The back of a guide robot's body needs a cover. Heights are from the floor, depths from the drive axle.

- Outline, shared with the front cover: half width and back at 280 and 279 mm (height 330), 261 and 257 (600), 231 and 213 (840), 182 and 158 (1,000).
- It starts at 330, 1 mm above the lower cover. Side panels and the front cover border it with 1 mm gaps.
- Service hatch: 280 by 460 mm, corner radius 50 mm, centred at 625.
- Frame threads, M4: about 229 mm either side of the middle at 430, 162 at 820, 134 at 995, and one on each flank at 345.
- A stop-button housing is screwed on from inside by four M4 screws, at 905 and 950. Its cables and nuts pass through the wall between them.
- A blow on the button: 250 N down, 200 mm behind the axle.
- White; 10 to 30 °C; 100 a year.

This is a shell some 760 mm high at 100 a year, so I vacuum form it from ABS over one tool and paint it. The body narrows toward the back, so the shell comes off the tool without undercuts. All edges and openings are routed afterwards.

The wall is 4 mm. The 250 N blow puts 62 N of shear on each of the four housing screws, and 62 / (4 × 4) = 3.9 MPa on the edge of its hole, far below what ABS bears. How much the wall gives is to be tested.

The eight frame screws pass 5.5 mm holes. Over the 650 mm between the lowest and the highest, ABS grows about 0.9 mm more than an aluminium frame in 20 degrees. The 0.75 mm of room round each M4 screw takes that at both ends, with some left for forming scatter.

The hatch opening is 282 by 462 mm, 1 mm clear all round. A slot of 110 by 22 mm at 915 lets cables and nuts into the housing.

The model, in CadQuery:

```python
"""Rear shell."""

import math
import cadquery as cq

ROWS = [(20, 241, -236, 236, 0, 2.3), (65, 258, -251, 251, 0, 2.3), (130, 275, -268, 268, 0, 2.3), (220, 280, -278, 278, 0, 2.3),
        (330, 280, -280, 279, 0, 2.3), (390, 278, -268, 276, 0, 2.7), (450, 274, -241, 272, 0, 4.0), (520, 268, -217, 266, 0, 5.8),
        (600, 261, -197, 257, 0, 6.6), (720, 248, -167, 239, 2, 7.0), (840, 231, -137, 213, 5, 7.6), (940, 208, -112, 183, 8, 8.4),
        (1000, 182, -97, 158, 11, 8.0), (1045, 146, -83, 130, 13, 5.5), (1075, 98, -60, 96, 15, 3.0), (1091, 30, -15, 45, 15, 2.3)]
FULLNESS = 2.3  # of the sides and the back: 2 is an ellipse
SECTIONS = (50, 64)  # sections of the loft, and points round each
WALL = 4
SEAM = 1
WAIST_Z = 330
FLANK_RISE = 35  # the side panels come off outward and upward at this angle
FLANK = [(-28, 930), (-155, 135), (155, 135), (66, 930)]  # seen along that way
FLANK_R = 130  # of the two lower corners
HATCH_W, HATCH_H, HATCH_R, HATCH_Z = 280, 460, 50, 625
POD_SLOT = (110, 22, 8)
POD_SLOT_Z = 915
POD_SCREW_Z = (905, 950)
POD_SCREW_TURNS = (108, 72)
COVER_HOLE = 5.5  # for M4, with room for the scatter of formed covers and for their growth when warm
LUG_H = 20
SEAM_CROWN = 530
SEAM_SCREW = 16
WAIST_SCREW_Z = 345
SIDES = (-1, 1)
CLEAR = {4: 4.5}
SHELF_Z = 440
SHOULDER_Z = 830
NECK_PLATE_Z = 1005
FAR = 700  # beyond every cover
FLANK_VIEW = cq.Plane((0, 0, 0), (0, 1, 0), (math.cos(math.radians(FLANK_RISE)), 0, math.sin(math.radians(FLANK_RISE))))


def fair(rows):
    """A function of 0 to 1 that runs through a skin's rows as a natural cubic spline."""
    steps = [math.hypot(b[0] - a[0], max(abs(v - u) for u, v in zip(a[1:4], b[1:4]))) for a, b in zip(rows, rows[1:])]
    knots, bends = [0], [[0.0] * len(r) for r in rows]
    for step in steps:
        knots.append(knots[-1] + step)
    for _ in range(40):
        for k, (g, h) in enumerate(zip(steps, steps[1:]), 1):
            bends[k] = [(6 * ((c - b) / h - (b - a) / g) - g * p - h * q) / (2 * (g + h))
                        for a, b, c, p, q in zip(*rows[k - 1:k + 2], bends[k - 1], bends[k + 1])]

    def row(share):
        along = share * knots[-1]
        k = min(max(sum(knot <= along for knot in knots) - 1, 0), len(steps) - 1)
        t = (along - knots[k]) / steps[k]
        return [a + (b - a) * t - steps[k] ** 2 * t * (1 - t) * ((2 - t) * p + (1 + t) * q) / 6
                for a, b, p, q in zip(rows[k], rows[k + 1], bends[k], bends[k + 1])]
    return row


body_row = fair(ROWS)


def spot(row, turn):
    """The point of a section at that turn from +X."""
    z, half, front, back, mid, full = row
    u, v = math.cos(math.radians(turn)), math.sin(math.radians(turn))
    power, reach = full if v < 0 else FULLNESS, 1.0
    for _ in range(8):
        a, b = abs(reach * u) ** power, abs(reach * v) ** FULLNESS
        reach -= reach * (a + b - 1) / (power * a + FULLNESS * b)
    return cq.Vector(half * reach * u, mid + (mid - front if v < 0 else back - mid) * reach * v, z)


def surface(share, turn, inset):
    """A point that far under the skin, and the way out there."""
    here = body_row(share)
    around = spot(here, turn + 0.01) - spot(here, turn - 0.01)
    upward = spot(body_row(share + 1e-4), turn) - spot(body_row(share - 1e-4), turn)
    out = around.cross(upward).normalized()
    return spot(here, turn) - out * inset, out


def skin(inset=0):
    """The body as one solid, that far under its outside."""
    (count, points), wires = SECTIONS, []
    for i in range(count + 1):
        ring = [surface(i / count, 90 + 360 * k / points, inset)[0] for k in range(points)]
        if i in (0, count):
            ring = [cq.Vector(p.x, p.y, ring[0].z) for p in ring]
        edge = cq.Edge.makeSpline(ring, periodic=True, parameters=list(range(points + 1)))
        wires.append(cq.Wire.assembleEdges([edge]))
    return cq.Workplane(obj=cq.Solid.makeLoft(wires))


def on_body(z, turn, inset=0):
    """The plane that touches the body at that height and turn: Z points out, Y upward."""
    low, high = 0, 1
    for _ in range(30):
        share = (low + high) / 2
        low, high = (share, high) if surface(share, turn, inset)[0].z < z else (low, share)
    point, out = surface(low, turn, inset)
    return cq.Plane(point, cq.Vector(0, 0, 1).cross(out), out)


def oblong(width, height, radius, z):
    """A rounded opening through the back, centred at that height."""
    return cq.Workplane("XZ", origin=(0, 0, z)).rect(width, height).extrude(-FAR).edges("|Y").fillet(radius)


def turned(axis, angle):
    return cq.Location((0, 0, 0), axis, angle)


def seam_screw(side):
    """The rear cover's screw in the waist pad on that side, on its outside."""
    pad = cq.Location(on_body(WAIST_SCREW_Z, 0, WALL + 0.03))
    flank = turned((0, 0, 1), 0 if side > 0 else 180)
    swing = turned((0, 1, 0), side * math.degrees(SEAM_SCREW / SEAM_CROWN))
    return flank * pad * cq.Location((0, 0, -SEAM_CROWN)) * swing * cq.Location((0, 0, SEAM_CROWN + WALL))


def lug_screw(plate, turn, lean):
    """The screw into a lug that hangs under its plate, on the cover's outside."""
    wall = on_body(plate - LUG_H / 2, turn, WALL)
    at = cq.Plane(wall.origin, cq.Vector(wall.zDir.x, wall.zDir.y, 0), cq.Vector(0, 0, 1))
    return cq.Location(at) * turned((0, 1, 0), 90 - lean) * cq.Location((0, 0, WALL))


def pierce(part, d, places, depth=16):
    """Holes through a wall of the part, along the Z of each place."""
    for at in places:
        part = part.cut(cq.Workplane(cq.Plane(at)).workplane(offset=-depth / 2).circle(d / 2).extrude(depth))
    return part


LUG_SITES = [(SHELF_Z, 36, 4), (SHOULDER_Z, 48, 13), (NECK_PLATE_Z, 45, 29)]
COVER_SCREWS = [lug_screw(plate, t, lean) for plate, turn, lean in LUG_SITES for t in (turn, 180 - turn)]
SEAM_SCREWS = [seam_screw(side) for side in SIDES]
POD_POSTS = [cq.Location(on_body(z, turn)) for turn in POD_SCREW_TURNS for z in POD_SCREW_Z]

# The room of one side panel
flank_outline = cq.Sketch().polygon([*FLANK, FLANK[0]]).vertices("<Y").fillet(FLANK_R)
flank_opening = (
    cq.Workplane(FLANK_VIEW)
    .placeSketch(flank_outline)
    .extrude(2 * FAR)
    .intersect(cq.Workplane(origin=(-SEAM, -FAR, 0)).box(2 * FAR, 2 * FAR, 2 * FAR, centered=False))
)

shell = (
    skin()
    .intersect(cq.Workplane(origin=(-FAR, SEAM / 2, WAIST_Z)).box(2 * FAR, FAR, 2 * FAR, centered=False))
    .cut(skin(WALL))
    .cut(flank_opening)
    .cut(flank_opening.mirror("YZ"))
    .cut(oblong(HATCH_W + 2 * SEAM, HATCH_H + 2 * SEAM, HATCH_R + SEAM, HATCH_Z))
    .cut(oblong(*POD_SLOT, POD_SLOT_Z))
)
shell = pierce(shell, COVER_HOLE, COVER_SCREWS + SEAM_SCREWS)
shell = pierce(shell, CLEAR[4], POD_POSTS)

result = shell
```
